Inside the bottom of a prosthetic thigh socket, something has to spread the pull of four M6 countersunk screws over a flat polycarbonate floor 6.5 mm thick. The screws stand on a 36 mm square round the floor's centre and run down into a metal ring below, which has a 36 mm opening in its middle. The flat is 70 mm across before the wall curves up, but toward the suction valve, 21° round from one of the screws, the wall cuts it off straight at 32.6 mm from the centre. A soft inner socket stands directly on top, so nothing may protrude. Bending of 100 N·m at this joint pulls the worst screw with about 1.7 kN; sweat and water get in. We need 2,000 a year.

The floor is plastic, so separate washers would press it locally. One plate joins all four screws and spreads their clamp load. I laser-cut it from 5 mm 7075-T6, then drill, countersink and tumble it. It stays bare, so its life in sweat is to be tested.

It is a 52 mm square with 8 mm corners centred on the screws. The corners reach 33.5 mm from the centre, inside the 35 mm radius of the flat. Toward the valve the plate reaches 31.8 mm, which leaves 0.9 mm to the wall; a corner turned straight at the valve would not fit. The thickness follows from the heads: each countersink is 13.4 mm wide and 3.5 mm deep, so the heads lie flush for the inner socket and 1.5 mm of straight hole remains under them. The holes are 6.4 mm.

A 26 mm hole in the middle takes out about 7 g. It lies within the ring's opening, where there is nothing below to clamp against. Between it and the countersinks 5.7 mm of metal is left.

The model, in CadQuery:

```python
"""Anchor plate."""

import cadquery as cq

ANCHOR_SQUARE = 36
ANCHOR_TURN = 30
ANCHOR_PLATE_R = 8
ANCHOR_PLATE_HOLE = 26
ANCHOR_PLATE_T = 5
SINK_M6 = 13.44

side = ANCHOR_SQUARE + 2 * ANCHOR_PLATE_R
plate = (
    cq.Workplane("XY")
    .rect(side, side)
    .extrude(ANCHOR_PLATE_T)
    .edges("|Z")
    .fillet(ANCHOR_PLATE_R)
    .faces(">Z")
    .workplane(origin=(0, 0, ANCHOR_PLATE_T))
    .hole(ANCHOR_PLATE_HOLE)
    .faces(">Z")
    .workplane(origin=(0, 0, ANCHOR_PLATE_T))
    .rarray(ANCHOR_SQUARE, ANCHOR_SQUARE, 2, 2)
    .cskHole(6.4, SINK_M6, 90)
    # turned with the screws, so that no corner meets the wall at the valve
    .rotate((0, 0, 0), (0, 0, 1), 45 + ANCHOR_TURN)
)

result = plate
```
